- Sliding vane of a slow hydraulic motor, 30 rpm at 175 bar, that turns a log grapple.
- Slot in the rotor: 6 mm wide, its floor 21.5 mm from the axis and its mouth at 35 mm.
- The vane's edge follows a hardened track whose radius varies from 35.2 to 41 mm, twice a turn.
- Axial room: 42 mm between two iron covers. The rotor is 41.94 mm long.
- Springs must press it outward at start-up; they have to fit within the slot.
- It seals in both directions of turning.
- Oil from −30 to +60 °C.
- 2,400 a year.

At the track's widest the vane stands 6 mm out of its slot, with 175 bar on one side: 6 × 42 × 17.5 = 4.4 kN. The more of it that stays in the slot the better. It is therefore 13 mm high, which leaves 0.7 mm under it at the narrowest place and 7 mm of grip at the widest. Bending at the slot's mouth comes to some 57 MPa, so wear decides the material: tool steel O1, milled from flat bar, hardened and ground.

The outer edge is a full 3 mm radius, alike for both directions. The flanks are ground to 5.95 mm to slide in the 6 mm slot, and the ends to the rotor's own 41.94 mm.

With only 0.7 mm below it there is no room for springs, so three holes, 4.2 mm wide and 9 mm deep, take them inside the vane. Spaced 13 mm apart, they push it out evenly.

CAD program (CadQuery, mm):

```python
"""Vane. Its heel lies on z = 0 and its round nose points up."""

import math

import cadquery as cq

RUN = 0.05  # running clearance in the slot, taken off the vane's thickness
STATOR_H = 42
PLAY_BELOW, PLAY_ABOVE = 0.04, 0.02  # at the rotor's faces, unloaded; a full load sinks the bearing by 0.02
ROTOR_H = STATOR_H - PLAY_BELOW - PLAY_ABOVE
VANE_T = 6
VANE_L = 13
SPRING_HOLE, SPRING_DEPTH, SPRING_HEIGHTS = 4.2, 9, (-13, 0, 13)

flank_y = (VANE_T - RUN) / 2  # ground flanks
flank_top = VANE_L - VANE_T / 2 + math.sqrt((VANE_T / 2) ** 2 - flank_y**2)

spring_holes = (
    cq.Workplane("XY")
    .pushPoints([(x, 0) for x in SPRING_HEIGHTS])
    .circle(SPRING_HOLE / 2)
    .extrude(SPRING_DEPTH)
)

vane = (
    cq.Workplane("YZ")
    .moveTo(-flank_y, 0)
    .lineTo(flank_y, 0)
    .lineTo(flank_y, flank_top)
    .threePointArc((0, VANE_L), (-flank_y, flank_top))
    .close()
    .extrude(ROTOR_H / 2, both=True)
    .cut(spring_holes)
)

result = vane
```
